Upper half of an optical transceiver plug's shell, under a heat sink. Datum: tip y 0, centre x 0, seam z 0.

- Cage: 18.35 wide, top face z 4.25 to y 52.5; stop recess at least 10.6 x 1.2, ending y 4.2; side latch shoulders y 33.8.
- Board: 1 thick, top z -1, 1.7 notches at (5.5, 41) and (-5.5, 42). Its front edge, 16.4 wide from y 1.7, enters the host's connector, which has room up to z 2.25 and back to y 7.7.
- Heat pads on it: 1.7 x 6 x 0.5 at x ±4.75, y 36.7, squeezed 20%.
- Optics on it: lens block 10.6 wide, y 25.4 to 33; behind it a ferrule 7 wide, to y 41; a clip over both, up to z 2.85.
- Slider of 0.4 strip: bridge y 63 to 68.8, underside z 5.8; side arms 3.8 high, reaching up to z 4.2 from y 53.9, their 1.2 high ramps passing the shoulders; travel 2.4 rearward.
- Springs: 2 diameter, x ±6.85, z 0.9, y 56 to 65. Their front ends push on the slider's lugs, 1.8 high, which reach in to x ±6.2.
- Anchor flange: 6.6 square, y 62.4 to 63.9. Before it a spigot, 4 diameter from y 60.2, with a 4 x 1 O-ring against the flange; behind it a neck, 5.3 diameter to y 65.8.
- Crimp sleeve: 6 diameter from y 66.2. Boot over it: 7.2 diameter from y 69.7. Boot collar: 8.2 diameter, y 69.7 to 71.2.
- Cover: toes outside x 8.35 from y 9.15, underside z -3.1; M2 screws at x ±6, y 68.5; conductive seam.
- Cord pull 90 N.
- 100,000 a year.

So many seats in one small piece, at 100,000 a year, call for die casting. Zinc fills the 0.8 mm roof over the board, conducts heat and takes M2 threads; nickel keeps the seam conductive.

- Two ribs reach down to 0.4 mm above the board, which squeezes the 0.5 mm pads by 20% and leads heat straight to the top face.
- Side slides form the 0.6 mm arm grooves and the 1.55 mm latch pockets. A slot through each shoulder lets the slider's ramp pass.
- A channel from y 63 to 71.2 holds the 5.8 mm bridge, so its walls end the travel at 2.4 mm.
- A 0.65 mm tongue reaches 1 mm below the seam. It overlaps the cover and backs the board. Beside it runs a 0.8 x 0.5 mm gasket groove. At y 60.3 to 60.95 its opening for the anchor runs straight down from the seam, 4.2 mm wide. A round one would close to 3.69 mm at the lower edge, 0.31 mm less than the 4 mm spigot that must pass, and it would lock the die's core too.
- Two 1.6 mm posts, staggered by 1 mm, let the board fit only one way.
- Hooks at the tip catch the cover's toes, where there is no width for screws.

The model, in CadQuery:

```python
"""Housing. The heat-sink half of the shell. hole: the size of the screw holes, which are cast smaller and tapped."""

from math import radians, tan
import cadquery as cq

HALF_W, HALF_H = 18.35 / 2, 8.5 / 2
STOP_Y, STOP_W, STOP_D = 4.2, 11, 1.3  # recess for the cage's stop tab
LATCH_Y, SHOULDER_Y = STOP_Y + 29.6, STOP_Y + 48.3  # latch shoulders, start of the hump
CARD_T = 1
CARD_Z = 2.25 - HALF_H
CARD_TOP = CARD_Z + CARD_T
LENGTH, FRONT_Y, EDGE_R, LEAD_IN = 72.4, 7.7, 0.3, 0.3
NOSE_Z, RAIL_Z, GUSSET_Z = 2.25, 1.5, 0.6
HOOK_X, HOOK_Y, CATCH_Y, BEAK_Y, BEAK_Z = 8.35, 9, 10.1, 10.7, -3.1
SCREW_X = 6
SCREW_Y = 68.5
SCREW_D = 2
HUMP_Z, DECK_Z, ROOM_Z = 6.5, 5.6, 3.45
ROOM = [(7.3, 9), (7.3, 26), (5.7, 28.2), (5.7, 46), (3.8, 49), (3.8, 60.3)]  # half of the inside
TONGUE_W, PLAY, CARD_GAP, TRACKS_W = 0.65, 0.1, 0.3, 14  # overlap at the seam, and room over the board's tracks
GLAND_W = 0.8
GLAND_D = 0.5
GASKET_Y = 11.2
POSTS, POST_D = [(5.5, 41), (-5.5, 42)], 1.6  # staggered, so that the board fits one way
DRAFT, CORE_DRAFT = 1, 2
STROKE = 2.4
STRIP = 0.4
BEND_R = 0.4
SLIDE_GAP = 0.2
GROOVE_D, POCKET_D, POCKET_END, SHOULDER_BEVEL = 0.6, 1.55, 43.5, 0.3
TIP_Y = 29.6
RAMP_H = 1.2
ARM_H = 3.8
GROOVE_H = ARM_H + 2 * SLIDE_GAP
BRIDGE_Y = 63
BRIDGE_END = 68.8
LUG_Y = 56
LUG_ROOT, HAUNCH = LUG_Y - STRIP - BEND_R, [(53.9, 4.2), (51.6, ARM_H / 2)]  # the arm is taller where the lug is cut from it
SPRING_X = 6.85
SPRING_Z = 0.9
SPRING_D = 2
SPRING_L = 9
BOOT_D = 7.2
COLLAR_D, COLLAR_Y, COLLAR_L = 8.2, 69.7, 1.5  # the boot's collar
FLANGE_W, FLANGE_Y, FLANGE_L, NECK_D, NECK_END = 6.6, 62.4, 1.5, 5.3, 65.8  # anchor
RING_BORE = 4
RING_SEAT = 5.6
RING_Y = 61
BARB_D = 5
SLEEVE_T = 0.5
TOP_PAD_GAP = 0.4
RIB_X, RIB_W, RIB_Y, RIB_END = 4.95, 2.5, 33.4, 43.6  # the housing's heat ribs, at their roots


def span(x0, x1, y0, y1, z0, z1):
    """A block, given by its limits."""
    return cq.Workplane(origin=(x0, y0, z0)).box(x1 - x0, y1 - y0, z1 - z0, centered=False)


def both_sides(half):
    return half + [(-x, y) for x, y in reversed(half)]


def tapered(plan, start, end, draft):
    """A prism on a plan, from one height up or down to another, that narrows by the draft on its way."""
    prism = plan.extrude(abs(end - start), taper=draft)
    if end < start:
        prism = prism.mirror("XY")
    return prism.translate((0, 0, start))


def square_plan(x, y, width, length, radius=0):
    plan = cq.Workplane(origin=(x, y, 0))
    if radius:
        return plan.sketch().rect(width, length).vertices().fillet(radius).finalize()
    return plan.rect(width, length)


def round_plan(x, y, diameter):
    return cq.Workplane(origin=(x, y, 0)).circle(diameter / 2)


def room_plan(grow=0):
    wire = cq.Wire.makePolygon([cq.Vector(x, y, 0) for x, y in both_sides(ROOM)], close=True)
    low, high = ROOM[0][1] + 1, ROOM[-1][1] - 1
    wire = wire.fillet2D(2, [v for v in wire.Vertices() if low < v.Center().y < high])
    wire = wire.fillet2D(1, [v for v in wire.Vertices() if not low < v.Center().y < high])
    if grow:
        wire = wire.offset2D(grow, "arc")[0]
    return cq.Workplane().add(wire).toPending()


def side_cuts():
    """What the die's slides cut into the sides of the housing."""
    side = (HALF_W, 0, 0)
    haunch = [(y - SLIDE_GAP, z + SLIDE_GAP) for y, z in HAUNCH]
    # groove for the arm, with room for the slider's haunch and cheek
    groove = (
        cq.Workplane("YZ", origin=side)
        .polyline([(LATCH_Y, 0), (LENGTH + 1, 0), (LENGTH + 1, HUMP_Z), (BRIDGE_Y, HUMP_Z), (BRIDGE_Y, haunch[0][1]),
                   *haunch, (LATCH_Y, GROOVE_H / 2)])
        .close()
        .extrude(-GROOVE_D)
    )
    # pocket for the cage's flap, and the ramp's slot in the latch shoulder
    slot_y, slot_z = TIP_Y - 2 * SLIDE_GAP, RAMP_H / 2 + SLIDE_GAP
    pocket = (
        cq.Workplane("YZ", origin=side)
        .polyline([(slot_y, 0), (POCKET_END, 0), (POCKET_END, GROOVE_H / 2), (LATCH_Y, GROOVE_H / 2),
                   (LATCH_Y, slot_z), (slot_y, slot_z)])
        .close()
        .extrude(-POCKET_D)
    )
    # a lifted flap rides off over this bevel
    bevel = (
        cq.Workplane()
        .polyline([(HALF_W, LATCH_Y - SHOULDER_BEVEL), (HALF_W, LATCH_Y), (HALF_W - SHOULDER_BEVEL, LATCH_Y)])
        .close()
        .extrude(GROOVE_H / 2)
    )
    return groove.union(pocket).union(bevel).mirror("YZ", union=True)


def heat_ribs():
    """A rib at each side of the ferrule. It presses a pad on the board's copper, and leads the dies' heat straight to the heat-sink face."""
    plan = square_plan(RIB_X, (RIB_Y + RIB_END) / 2, RIB_W, RIB_END - RIB_Y, 0.4)
    return tapered(plan, ROOM_Z, CARD_TOP + TOP_PAD_GAP, CORE_DRAFT).mirror("YZ", union=True)


def room():
    """The room in the housing."""
    return tapered(room_plan(), 0, ROOM_Z, CORE_DRAFT).cut(heat_ribs()).edges(">Z").fillet(0.3)


def inside_cuts():
    """What the die's core leaves open in the housing: the room, and the seats of springs, anchor and boot."""
    # spring pocket, and the slot for the lug; the housing takes the spring's whole depth
    spring_r = SPRING_D / 2 + PLAY
    lug_end = LUG_Y + STROKE + 2 * SLIDE_GAP
    springs = (
        cq.Workplane()
        .polyline([(SPRING_X - spring_r, LUG_ROOT), (HALF_W, LUG_ROOT), (HALF_W, lug_end), (SPRING_X + spring_r, lug_end),
                   (SPRING_X + spring_r, LUG_Y + SPRING_L), (SPRING_X - spring_r, LUG_Y + SPRING_L)])
        .close()
        .extrude(SPRING_Z + spring_r)
        .edges(">Z")
        .fillet(0.2)
        .mirror("YZ", union=True)
    )
    slot = square_plan(0, FLANGE_Y + FLANGE_L / 2, FLANGE_W + 3 * PLAY, FLANGE_L + 2 * PLAY)  # for the anchor's flange
    # round seats of the anchor's spigot, O-ring and neck, the sleeve and the boot
    bore_r, ring_r, neck_r = RING_BORE / 2 + PLAY, RING_SEAT / 2, NECK_D / 2 + PLAY / 2
    sleeve_r, collar_r, boot_r = BARB_D / 2 + SLEEVE_T + 3 * PLAY, COLLAR_D / 2 + PLAY, BOOT_D / 2
    seats = (
        cq.Workplane()
        .polyline([(0, ROOM[-1][1] - 1), (bore_r, ROOM[-1][1] - 1), (bore_r, RING_Y),
                   (ring_r, RING_Y), (ring_r, FLANGE_Y),
                   (neck_r, FLANGE_Y), (neck_r, NECK_END - 2 * PLAY),
                   (sleeve_r, NECK_END - 2 * PLAY), (sleeve_r, COLLAR_Y - PLAY),
                   (collar_r, COLLAR_Y - PLAY), (collar_r, COLLAR_Y + COLLAR_L),
                   (boot_r, COLLAR_Y + COLLAR_L), (boot_r, LENGTH + 1), (0, LENGTH + 1)])
        .close()
        .revolve(360, (0, 0, 0), (0, 1, 0))
    )
    return springs.union(room()).union(tapered(slot, 0, FLANGE_W / 2 + PLAY, DRAFT)).union(seats)


def shell_blank(profile):
    """A shell half before it is hollowed: its side view at full width, with the long outer edges rounded."""
    return (
        cq.Workplane("YZ")
        .polyline(profile)
        .close()
        .extrude(HALF_W, both=True)
        .edges("|Y")
        .filter(lambda e: abs(e.Center().z) >= HALF_H - 0.01)
        .fillet(EDGE_R)
    )


def lean(depth):
    return abs(depth) * tan(radians(DRAFT))


def lead_ins(y, half_width, top, bottom):
    """What a chamfer takes off two upright edges that lead into the cage."""
    return (
        cq.Workplane(origin=(0, 0, top))
        .polyline([(half_width - 2 * LEAD_IN, y - LEAD_IN), (half_width + LEAD_IN, y - LEAD_IN), (half_width + LEAD_IN, y + 2 * LEAD_IN)])
        .close()
        .extrude(bottom - top)
        .mirror("YZ", union=True)
    )


hole = SCREW_D

housing = shell_blank([(0, NOSE_Z), (0, HALF_H), (SHOULDER_Y, HALF_H), (SHOULDER_Y + lean(HUMP_Z), HUMP_Z), (LENGTH - lean(HUMP_Z), HUMP_Z),
                       (LENGTH, 0), (FRONT_Y, 0), (FRONT_Y, NOSE_Z)])

# lead-in under the cage's roof and heat sink
housing = housing.cut(
    cq.Workplane("YZ")
    .polyline([(0, HALF_H - LEAD_IN), (0, HALF_H), (2 * LEAD_IN, HALF_H)])
    .close()
    .extrude(HALF_W, both=True)
)

# groove for the seam's gaskets
gland = (
    room_plan(TONGUE_W + GLAND_W).extrude(GLAND_D)
    .cut(room_plan(TONGUE_W).extrude(GLAND_D))
    .cut(span(-HALF_W, HALF_W, 0, GASKET_Y - 2 * PLAY, 0, GLAND_D))
)
housing = housing.cut(gland)

# channel for the slider's bridge: its two walls end the stroke
housing = housing.cut(span(-HALF_W, HALF_W, BRIDGE_Y, BRIDGE_END + STROKE, DECK_Z, HUMP_Z))

# recess for the cage's stop
stop = square_plan(0, (STOP_Y - 1) / 2, STOP_W, STOP_Y + 1, 0.4).extrude(STOP_D)
housing = housing.cut(stop.translate((0, 0, HALF_H - STOP_D)))

# tongue, on which the board lies
housing = housing.union(room_plan(TONGUE_W).extrude(CARD_TOP)).cut(room_plan().extrude(CARD_TOP))

# the tongue's opening runs straight down, so that the anchor's spigot and the die's core can pass
spigot_r = RING_BORE / 2 + PLAY
housing = housing.cut(span(-spigot_r, spigot_r, ROOM[-1][1] - 1, RING_Y, CARD_TOP, 0))

# room over the board's tracks
housing = housing.cut(span(-TRACKS_W / 2, TRACKS_W / 2, FRONT_Y, ROOM[0][1] + 1, CARD_TOP, CARD_TOP + CARD_GAP))

housing = housing.cut(inside_cuts()).union(heat_ribs())

for x, y in POSTS:  # posts that locate the board
    post = round_plan(x, y, POST_D + 2 * lean(ROOM_Z - CARD_TOP))
    housing = housing.union(tapered(post, ROOM_Z, CARD_Z + PLAY, DRAFT))

for x in (HOOK_X, -HALF_W):  # rail beside the connector, and the hook for the cover's toe
    housing = housing.union(
        cq.Workplane("YZ", origin=(x, 0, 0))
        .polyline([(0, NOSE_Z), (0, RAIL_Z), (STOP_Y, RAIL_Z), (FRONT_Y, GUSSET_Z), (FRONT_Y, NOSE_Z)])
        .close()
        .polyline([(FRONT_Y, 0), (FRONT_Y + lean(HALF_H), LEAD_IN - HALF_H), (FRONT_Y + 2 * LEAD_IN, -HALF_H), (BEAK_Y, -HALF_H),
                   (BEAK_Y, BEAK_Z - 2 * PLAY), (CATCH_Y, BEAK_Z), (HOOK_Y, BEAK_Z), (HOOK_Y, 0)])
        .close()
        .extrude(HALF_W - HOOK_X)
    )

housing = housing.cut(lead_ins(0, HALF_W, HALF_H, 0)).cut(lead_ins(FRONT_Y, HALF_W, 0, -HALF_H))
housing = housing.cut(side_cuts())
housing = housing.cut(
    cq.Workplane().pushPoints([(SCREW_X, SCREW_Y), (-SCREW_X, SCREW_Y)]).circle(hole / 2).extrude(HUMP_Z)
)

result = housing
```
